Design the mount that holds a dial thermometer on the outside of a transformer's oil tank.

- The thermometer weighs 2.8 kg, and its case is 80 mm deep. Its flat back is 160 mm wide and runs from 110 mm above the datum, its centre, to 110 mm below.
- Below that it has a foot 170 mm wide and 5 mm thick, down to 145 mm below the datum, with two 9 mm holes 70 mm either side of centre and 130 mm below it.
- It is fixed with M8 × 20 screws, from the front only.
- Behind is the tank's wall, 8 mm steel with oil on the far side, which must not be drilled.
- Stiffeners stand 170 mm to each side of the centre.
- Outdoors. 60 a year.

The wall may not be drilled, so the screws need their thread in front of it. A screw reaches 20 − 5 = 15 mm past the thermometer's foot. I make the pad 20 mm thick: the thread can run right through, and the screw still stops 5 mm short of the wall.

The pad is S235 plate, 170 mm wide like the foot. It is 250 mm high, from 100 mm above the datum to 150 below, so it backs the whole foot and all but the top 10 mm of the case. Corners of 10 mm radius let the weld run round without a stop.

Plate cutting gives the outline; the two holes are tapped M8 and masked when the pad is painted. Each screw has 15 mm of thread, nearly twice its diameter. The thermometer's 27.5 N hang about 40 mm in front of the pad and tip it over the foot's lower edge, 15 mm below the screws. That pulls them with 27.5 × 40 / 15 = 73 N, or 37 N each, which is little for an M8.

CAD program (build123d, mm):

```python
"""Thermometer pad."""

from build123d import *

THERMOMETER_PAD = 20
THERMOMETER_EARS = [(-70, -130), (70, -130)]
CUT = Mode.SUBTRACT


def oblong(w, h, r=0, at=(0, 0)):
    return [(at[0] + i * w / 2, at[1] + j * h / 2, r) for i, j in ((-1, -1), (1, -1), (1, 1), (-1, 1))]


def outline(corners, plane=Plane.XY):
    """A sketch through corners (u, v) or (u, v, radius)."""
    points, arcs = [Vector(c[:2]) for c in corners], []
    for corner, before, p, after in zip(corners, points[-1:] + points, points, points[1:] + points):
        if r := sum(corner[2:]):
            a, b = (before - p).normalized(), (after - p).normalized()
            sine, cosine = (a - b).length / 2, (a + b).length / 2
            arcs.append((p + a * (r * cosine / sine), p + (a + b).normalized() * (r / sine - r), p + b * (r * cosine / sine)))
        else:
            arcs.append((p,))
    lines = [Edge.make_line(a[-1], b[0]) for a, b in zip(arcs, arcs[1:] + arcs) if (a[-1] - b[0]).length > 1e-6]
    with BuildSketch(plane) as sketch:
        make_face(lines + [Edge.make_three_point_arc(*arc) for arc in arcs if len(arc) == 3])
    return sketch.sketch


def prism(corners, span, plane=Plane.XY, mode=Mode.ADD):
    extrude(outline(corners, plane.offset(span[0])), span[1] - span[0], dir=plane.z_dir, mode=mode)


def boss(d, span, at=((0, 0),), axis="z", mode=Mode.ADD):
    """Cylinders over a span of the axis; at gives the two other coordinates in the order x, y, z."""
    k = "xyz".index(axis)
    with Locations(*[(*p[:k], sum(span) / 2, *p[k:]) for p in at]):
        Cylinder(d / 2, abs(span[1] - span[0]), rotation=((0, 90, 0), (90, 0, 0), (0, 0, 0))[k], mode=mode)


def bore(d, span, at=((0, 0),), axis="z"):
    boss(d, span, at, axis, CUT)


def plate(corners, t, *holes):
    """A flat piece on z = 0; each of holes is (diameter, places)."""
    with BuildPart() as part:
        prism(corners, (0, t))
        for d, places in holes:
            bore(d, (0, t), places)
    return part.part


result = plate(oblong(170, 250, 10, (0, -25)), THERMOMETER_PAD, (8, THERMOMETER_EARS))
```
